This part stands a robot arm on its pedestal and carries the first joint. From the floor face and vertical axis, with x toward the cable socket: the pedestal, 270 mm across, has six M10 threads on a 210 circle from 30°, and 8 mm dowels at (16, 109) and (-16, -109). On top, a 155.88 mm spigot reaches from z = 138 down to 120. It has sixteen radial M5 threads at z = 128.2, every 22.5° from 11.25°, the first moved on by 5°. Below the spigot its hub reaches on into the foot, 146 mm wide down to z = 116 and at most 88 mm wide down to z = 108. A silicone band, 180 mm outside, covers the screws from z = 122 to 133. Above z = 134 a turning shell of 170 mm bore surrounds the neck. An M25 x 1.5 cable socket points outward at z = 42, and a 178 mm cover with sixteen M3 screws on a 168 circle from 30° closes the underside. Peak tilting moment is 1050 N m. The arm is washed down and often moved. 600 are needed a year.

The moment decides the shape. On the 210 mm circle the worst bolt sees 4 × 1050 / (6 × 0.21) = 3.3 kN, little for an M10, so the body can flare smoothly from a 178 mm waist to 240 mm at the floor. Each bolt stands in an open pocket on an 18 mm thick floor ring, where a straight key reaches it from above.

The hollow follows the flare and is wider than both its mouths, so I cast it in A356 in a gravity die with a sand core. Walls are mostly 8 to 10 mm, and the pockets have 1.5° of draft. Only what must fit is machined: the floor with its recess and holes, the 156 mm spigot seat, the 169 mm neck with its sunk screw holes, the socket's spot face and thread, and the earth screw's thread. The cover sits in a 5.5 mm recess, so that its screw heads stay clear of the pedestal. A boss inside takes an M4 earth screw.

CAD program (build123d, mm):

```python
"""Foot."""

import math
from dataclasses import dataclass
from functools import cache
from build123d import *

SHOULDER_HEIGHT = 235
PITCH = {2: 0.4, 2.5: 0.45, 3: 0.5, 4: 0.7, 5: 0.8, 6: 1, 12: 1.75}
CLEARANCE = {2.5: 2.9, 3: 3.4, 4: 4.5, 5: 5.5, 6: 6.6, 12: 13.5}
SUNK_HEAD = 2.24  # ISO 10642 head, in diameters
SUNK_BELOW = 0.2  # under a round face
LEAD_IN, SEAT_LEAD_IN = 0.5, 0.8
CAST_DRAFT = 2
ODD_SCREW = 5  # degrees by which one screw of each seam stands off its pitch, so that the link fits one way only
MOUTH_BOSS = 2
PILOT_HEIGHT = 2  # of the bearing plates in the stator sleeve
CAM_PILOT = 3  # of the motor shaft in the wave generator
SNAP_RING = (2.3, 1.5)
SNAP_LAND = 2
BEARING_WALL = 2  # between locating bearing and shaft seal
WINDING_GAP = 1.5
ROTOR_ROOM = 5  # from the front plate's hub to the stack, for the shaft's collar
WAVE_WASHER_ROOM = 1.5
ENCODER_PLATE = 3
HEAD_SIZE = (10, 20, 8)  # encoder read head: radial, along the ring, axial
HEAD_GAP = 0.5
TRACK_LIFT = 0.5
RING_SCREW = (2, 3)
RACE_PILOT = 2
PILLAR = 12


@dataclass(frozen=True)
class Seam:
    """A link's neck over the spigot of an output flange or tube end; radial screws join them under a band."""
    neck: float  # outer diameter
    spigot: float
    depth: float  # of the spigot in the link
    window: float  # width of the band's groove
    lap: float  # of the neck under the joint's skirt
    m: float
    screw: float  # length
    count: int
    row: float  # of screws, behind the seam


LARGE_SEAM = Seam(169, 156, 14, 12, 4, 5, 16, 16, 5.8)


@dataclass(frozen=True)
class CupSet:
    """A gear whose circular spline stands still, and whose flexspline drives the output flange by its boss. It has no brim, so a barrel takes it one size larger than a hat set"""
    limits: tuple  # N m: mean of a cycle, starts and stops
    length: float  # from the boss to the circular spline
    boss: tuple  # diameter, bore, thickness
    screws: tuple  # through the boss: thread, circle, length
    count: int
    web: tuple  # of the output flange, under the cup: diameter, thickness, thickness at the screws
    sleeve: tuple  # hardened track of the cam seal, on the cable tube


@dataclass(eq=False)
class Module:
    """One size of joint. Its origin is the housing's output end; z runs to the cap, x along the branch."""
    name: str
    seam: Seam
    d: float  # barrel
    wall: float
    branch_d: float
    branch_z: float
    reach: float  # along the branch, to the next joint's housing
    blend: float  # between barrel and branch
    rim_z: float  # where the cap's seam crosses the axis
    crown_z: float
    crown_edge: float
    bead: tuple  # round the cap's rim: standing out, high
    cap_wall: float
    cap_screws: tuple  # thread, circle, count
    # gear and output bearing
    gear_size: int
    ratio: int
    gear_d: float
    gear_l: float
    gear_screws: tuple  # thread, circle, length
    spline: tuple  # circular spline: diameter, width
    flange_screws: tuple  # thread, circle, length
    race_d: float
    roller: float
    brim: float  # between output bearing and front plate: a hat's brim, or a cup set's circular spline
    output_seal: tuple
    cam_seal: tuple  # at the wave generator's nose: on it in a hat set, in it in a cup set
    gear_o_rings: tuple  # bore at the turning faces, bore at the brim, cord
    dowel: float
    spline_dowel: float  # length
    # motor
    motor: tuple  # stator diameter, stack length, stator bore, rotor bore
    winding: tuple  # height over the stack, bare rim
    sleeve_d: float
    plates: tuple  # front, rear
    lead_slot: float  # in the rear plate
    tie_screws: tuple  # thread, circle, length
    front_bearing: tuple
    rear_bearing: tuple
    wave_washer: tuple  # sheet, waves, N as fitted
    shaft_seal: tuple
    shaft_bore: float
    cam_screws: tuple  # thread, circle, length
    tube: tuple  # cable tube: seats, bore
    tube_bearing: tuple
    # brake, encoders and board
    brake: tuple  # diameter, length, hub length
    brake_seat: tuple  # diameter, across flats
    brake_screws: tuple  # thread, circle, length
    circlip: tuple  # DIN 471: groove diameter, thickness, lug
    encoder: tuple  # ring diameter, seat on the encoder hub
    board: tuple  # diameter, cable hole, pillar circle
    # ratings: motor N m and A, brake N m, joint N m lasting and peak, degrees a second
    ratings: tuple
    # heat block of the large boards
    heat_leg: tuple = ()  # radius of its outer face, width
    heat_screws: tuple = ()  # thread, radius, length, spacing
    cup: CupSet = None  # without it, the gear is a hat set

    def __post_init__(self):
        self.pitch_d = round(self.gear_size * 2.54, 1)
        self.ledge_z = self.gear_l + self.plates[0]
        self.ledge_bore = self.gear_screws[1] - 2 * self.gear_screws[0]
        self.race_z = self.ledge_z + 2 * self.gear_screws[0] - self.gear_screws[2]
        if self.cup:  # the wave generator lies at the front plate, so bearing and seal stand out toward the motor
            self.spline_z = self.gear_l - self.spline[1]
            self.boss_z = self.spline_z - self.cup.length
            self.web_z, self.mouth_z = (self.boss_z - thick for thick in self.cup.web[1:])
            self.inner_ring_z = self.seam.lap - RACE_PILOT
            self.flange_z = self.inner_ring_z
            self.shaft_z = self.gear_l - 2 * CAM_PILOT
            self.seal_z = self.gear_l + SNAP_LAND + SNAP_RING[1] + self.front_bearing[2] + BEARING_WALL
            self.stack_z = self.seal_z + self.shaft_seal[2] + LEAD_IN + ROTOR_ROOM
        else:
            self.web_z, self.mouth_z = -self.seam.depth, -self.seam.depth - MOUTH_BOSS
            self.inner_ring_z = self.spline[1]
            self.flange_z = 0
            self.shaft_z = self.spline[1] - 0.5
            self.seal_z = self.ledge_z + PILOT_HEIGHT - LEAD_IN - self.shaft_seal[2]
            self.stack_z = self.ledge_z + PILOT_HEIGHT + WINDING_GAP + self.winding[0]
        self.race_bore = self.pitch_d + 3
        self.cam_screw_z = self.shaft_z + 2 * self.cam_screws[0] - self.cam_screws[2]
        self.cam_bore = self.front_bearing[0] - 0.5
        self.shoulder_z = self.seal_z - BEARING_WALL
        self.front_bearing_z = self.shoulder_z - self.front_bearing[2]
        self.snap_z = self.front_bearing_z - SNAP_RING[1]
        self.nose_z = self.snap_z - SNAP_LAND
        self.stack_end = self.stack_z + self.motor[1]
        self.rear_z = self.stack_end + self.winding[0] + WINDING_GAP + PILOT_HEIGHT
        self.brake_z = self.rear_z + self.plates[1]
        self.washer_z = self.brake_z - 1.5 - WAVE_WASHER_ROOM
        self.rear_bearing_z = self.washer_z - self.rear_bearing[2]
        self.circlip_z = self.brake_z + self.brake[2]
        self.plate_z = self.brake_z + self.brake[1]
        self.encoder_z = self.plate_z + ENCODER_PLATE
        self.shaft_end = self.encoder_z + TRACK_LIFT
        self.board_z = self.encoder_z + PILLAR
        self.tube_end = self.board_z - 1
        self.ring_seat = self.tube[0] - 1
        self.ring_hub_d = self.ring_seat + 2 * RING_SCREW[1]
        self.head_r = self.encoder[0] / 2 + HEAD_GAP + 1 + HEAD_SIZE[0] / 2
        self.sleeve_bore = self.motor[0] - 2


SHOULDER = Module(
    "Shoulder", LARGE_SEAM, d=180, wall=6, branch_d=176, branch_z=101, reach=126, blend=14, rim_z=161, crown_z=207, crown_edge=12, bead=(2, 10), cap_wall=3, cap_screws=(4, 166, 6),
    gear_size=45, ratio=160, gear_d=170, gear_l=47, gear_screws=(6, 158, 60), spline=(170, 19), flange_screws=(5, 130, 25), race_d=138, roller=10, brim=19, output_seal=(138, 146, 4), dowel=5,
    cam_seal=(40, 55, 7), gear_o_rings=(120, 145, 1.5), spline_dowel=12,
    cup=CupSet(limits=(819, 1147), length=38, boss=(72, 36, 4.5), screws=(12, 54, 20), count=8, web=(146, 8, 16), sleeve=(35, 40, 17)),
    motor=(125, 45, 96, 80), winding=(6.5, 2.8), sleeve_d=131, plates=(12, 7), lead_slot=16, tie_screws=(4, 136, 85), front_bearing=(55, 72, 9), rear_bearing=(50, 65, 7), shaft_seal=(60, 70, 7),
    wave_washer=(0.6, 4, 80), shaft_bore=37, cam_screws=(4, 45, 16), tube=(35, 31), tube_bearing=(35, 44, 5),
    brake=(100, 24, 12), brake_seat=(48, 45), brake_screws=(5, 90, 35), circlip=(45.5, 1.75, 6.9), encoder=(56, 51), board=(116, 36, 107), ratings=(6.4, 40, 8, 768, 1050, 125),
    heat_leg=(82, 30), heat_screws=(4, 78, 45, 18))
FOOT_D = 240
FOOT_TOP = SHOULDER_HEIGHT - SHOULDER.branch_z
FOOT_WAIST = 178
FOOT_FLARE = ((119.5, 14), (114.5, 47), (103, 77), (93, 99), (FOOT_WAIST / 2, 118))  # radius, height
FOOT_WALL = 10
FOOT_EDGE = 0.5  # chamfer round the floor
FOOT_BORE = 160  # at the floor
BOLT_CIRCLE, BOLT_HOLE, BOLT_COUNT = 210, 11, 6
POCKET_FLOOR, POCKET_NOSE, POCKET_SPREAD = 18, 9, 56
FOOT_DOWEL, FOOT_DOWEL_AT, FOOT_DOWEL_DEPTH = 8, (16, 109), 10
COVER_D = 178
COVER_CIRCLE = 168
COVER_RECESS = 5.5
COVER_THREAD = 7
COVER_SCREWS = 16
SOCKET_X = 93
SOCKET_Z = 42
SOCKET_BAY = 44
SOCKET_SPOT = 34
SOCKET_THREAD = 25
EARTH_BOSS, EARTH_THREAD = Rot(0, 0, 60) * Location((70, 0, 14), (180, 0, 0)), 9.5
UP = (Align.CENTER, Align.CENTER, Align.MIN)
DOWN = (Align.CENTER, Align.CENTER, Align.MAX)


def tan(angle):
    return math.tan(math.radians(angle))


def polar(r, angle, z=0):
    return (r * math.cos(math.radians(angle)), r * math.sin(math.radians(angle)), z)


def angles(count, start=0):
    return [start + k * 360 / count for k in range(count)]


def bolt_circle(d, count, start=0, z=0):
    return [polar(d / 2, a, z) for a in angles(count, start)]


def from_below(points):
    return [Location(p, (180, 0, 0)) for p in points]


def outward(r, angle, z):
    """A place on a round face, its z pointing out."""
    return Rot(0, 0, angle) * Pos(r, 0, z) * Rot(0, 90, 0)


def seam_screws(seam):
    first, *others = angles(seam.count, 180 / seam.count)
    return [outward(seam.neck / 2 - SUNK_BELOW, a, -seam.row) for a in (first + ODD_SCREW, *others)]


def section(*corners):
    """Half section of a round piece. A corner is (diameter, z) or (diameter, z, chamfer)."""
    points = []
    spots = [Vector(c[0] / 2, c[1]) for c in corners]
    for k, (corner, spot) in enumerate(zip(corners, spots)):
        sides = (spots[k - 1], spots[(k + 1) % len(spots)])
        points += [spot + (p - spot).normalized() * corner[2] for p in sides] if len(corner) > 2 else [spot]
    with BuildSketch(Plane.XZ) as half:
        with BuildLine():
            Polyline(*points, close=True)
        make_face()
    return half.sketch


@cache
def tapped(m, depth):
    """A blind tapped hole, down from z = 0, drilled three pitches deeper."""
    core, floor = m - PITCH[m], -depth - 3 * PITCH[m]
    with BuildPart() as hole:
        revolve(section((0, 0), (m, 0), (m, -depth), (core, -depth), (core, floor), (0, floor - 0.3 * core)), Axis.Z)
    return hole.part


def reamed(d, depth):
    """A blind dowel hole, down from z = 0, ending in the drill's point."""
    with BuildPart() as hole:
        revolve(section((0, 0), (d, 0), (d, -depth), (0, -depth - 0.3 * d)), Axis.Z)
    return hole.part


@cache
def neck_cuts(seam):
    """What is machined off a link's end: end face, band groove, spigot seat and the sunk screw holes."""
    head, hole = SUNK_HEAD * seam.m, CLEARANCE[seam.m]
    with BuildPart() as sink:
        revolve(section((0, 0.5), (head + 1, 0.5), (hole, (hole - head) / 2), (hole, -9), (0, -9)), Axis.Z)
    with BuildPart() as cuts:
        revolve(section((0, -seam.depth), (seam.spigot, -seam.depth), (seam.spigot, seam.lap, SEAT_LEAD_IN), (seam.neck, seam.lap, LEAD_IN), (seam.neck, -seam.window),
                        (seam.neck + 24, -seam.window), (seam.neck + 24, seam.lap + 24), (0, seam.lap + 24)), Axis.Z)
        with Locations(*seam_screws(seam)):
            add(sink.part)
    return cuts.part


def bolt_pocket(grow=0):
    """Plan of the pocket round a holding-down bolt: a vee with a round nose."""
    nose = POCKET_NOSE + grow
    tip = BOLT_CIRCLE / 2 - nose / math.sin(math.radians(POCKET_SPREAD))
    half = (FOOT_D / 2 + 4 - tip) * tan(POCKET_SPREAD)
    with BuildSketch() as plan:
        Polygon((tip, 0), (FOOT_D / 2 + 4, -half), (FOOT_D / 2 + 4, half), align=None)
        fillet(plan.vertices().sort_by(Axis.X)[0], nose)
    return plan.sketch


def socket_bay(grow=0):
    """Plan of the bay in which the arm cable's socket sits"""
    with BuildSketch() as plan:
        with Locations((SOCKET_X + 32, 0)):
            RectangleRounded(60 + 2 * grow, SOCKET_BAY + 2 * grow, 6 + grow)
    return plan.sketch


def foot_pockets(grow, floor):
    """Bolt pockets and socket bay, widening upward by their draft."""
    spread = (FOOT_TOP - floor) * tan(1.5)
    with BuildPart() as pockets:
        for plan, turn in [(socket_bay, 0)] + [(bolt_pocket, a) for a in angles(BOLT_COUNT, 30)]:
            loft([Pos(0, 0, floor) * Rot(0, 0, turn) * plan(grow), Pos(0, 0, FOOT_TOP) * Rot(0, 0, turn) * plan(grow + spread)], ruled=True)
    return pockets.part


@cache
def foot_skin(stock=0):
    top = FOOT_TOP + LARGE_SEAM.lap + stock
    with BuildPart() as skin:
        with BuildSketch(Plane.XZ):
            with BuildLine():
                Polyline(FOOT_FLARE[-1], (FOOT_WAIST / 2 - (top - FOOT_FLARE[-1][1]) * tan(CAST_DRAFT), top), (0, top), (0, -stock), (FOOT_D / 2 + stock * tan(CAST_DRAFT), -stock), FOOT_FLARE[0])
                ThreePointArc(*FOOT_FLARE[:3])
                ThreePointArc(*FOOT_FLARE[2:])
            make_face()
        revolve(axis=Axis.Z)
        add(foot_pockets(0, POCKET_FLOOR), mode=Mode.SUBTRACT)
    return skin.part


@cache
def foot_hollow():
    """The cored inside: it follows the flare and the pockets above the floor ring, and leaves the earth boss"""
    throat, flare = LARGE_SEAM.spigot - 7, [(r - FOOT_WALL, max(z - 3, POCKET_FLOOR)) for r, z in FOOT_FLARE]
    with BuildPart() as hollow:
        with BuildSketch(Plane.XZ):
            with BuildLine():
                Polyline(flare[0], (FOOT_BORE / 2, POCKET_FLOOR), (FOOT_BORE / 2, -10), (0, -10), (0, FOOT_TOP + 16), (throat / 2, FOOT_TOP + 16), (throat / 2, FOOT_FLARE[-1][1]), flare[2])
                ThreePointArc(*flare[:3])
            make_face()
        revolve(axis=Axis.Z)
        add(foot_pockets(FOOT_WALL - 2, 0), mode=Mode.SUBTRACT)
        with BuildSketch(Plane(EARTH_BOSS)):
            SlotCenterPoint((20, 0), (0, 0), 11)
        extrude(amount=-16, mode=Mode.SUBTRACT)
        floor = hollow.edges().filter_by_position(Axis.Z, POCKET_FLOOR - 0.01, POCKET_FLOOR + 0.01).filter_by(GeomType.LINE, reverse=True)
        fillet([e for e in floor if math.hypot((e @ 0.5).X, (e @ 0.5).Y) > FOOT_BORE / 2 + 1], 2)
    return hollow.part


def foot_dowels():
    return [(side * FOOT_DOWEL_AT[0], side * FOOT_DOWEL_AT[1], 0) for side in (-1, 1)]


with BuildPart() as foot:
    add(foot_skin())
    chamfer(foot.faces().sort_by(Axis.Z)[0].edges(), FOOT_EDGE)
    add(foot_hollow(), mode=Mode.SUBTRACT)
    Cylinder(COVER_D / 2 + 2, COVER_RECESS, align=UP, mode=Mode.SUBTRACT)
    with Locations((0, 0, FOOT_TOP)):
        add(neck_cuts(LARGE_SEAM), mode=Mode.SUBTRACT)
    with Locations(*bolt_circle(BOLT_CIRCLE, BOLT_COUNT, 30)):
        Cylinder(BOLT_HOLE / 2, POCKET_FLOOR, align=UP, mode=Mode.SUBTRACT)
    with Locations(*from_below(foot_dowels())):
        add(reamed(FOOT_DOWEL, FOOT_DOWEL_DEPTH), mode=Mode.SUBTRACT)
    with Locations(*from_below(bolt_circle(COVER_CIRCLE, COVER_SCREWS, 30, COVER_RECESS))):
        add(tapped(3, COVER_THREAD), mode=Mode.SUBTRACT)
    with Locations(EARTH_BOSS):
        add(tapped(4, EARTH_THREAD), mode=Mode.SUBTRACT)
    with Locations(outward(SOCKET_X, 0, SOCKET_Z)):
        Cylinder(SOCKET_SPOT / 2, 5, align=UP, mode=Mode.SUBTRACT)
        Cylinder(SOCKET_THREAD / 2, 20, align=DOWN, mode=Mode.SUBTRACT)

result = foot.part
```
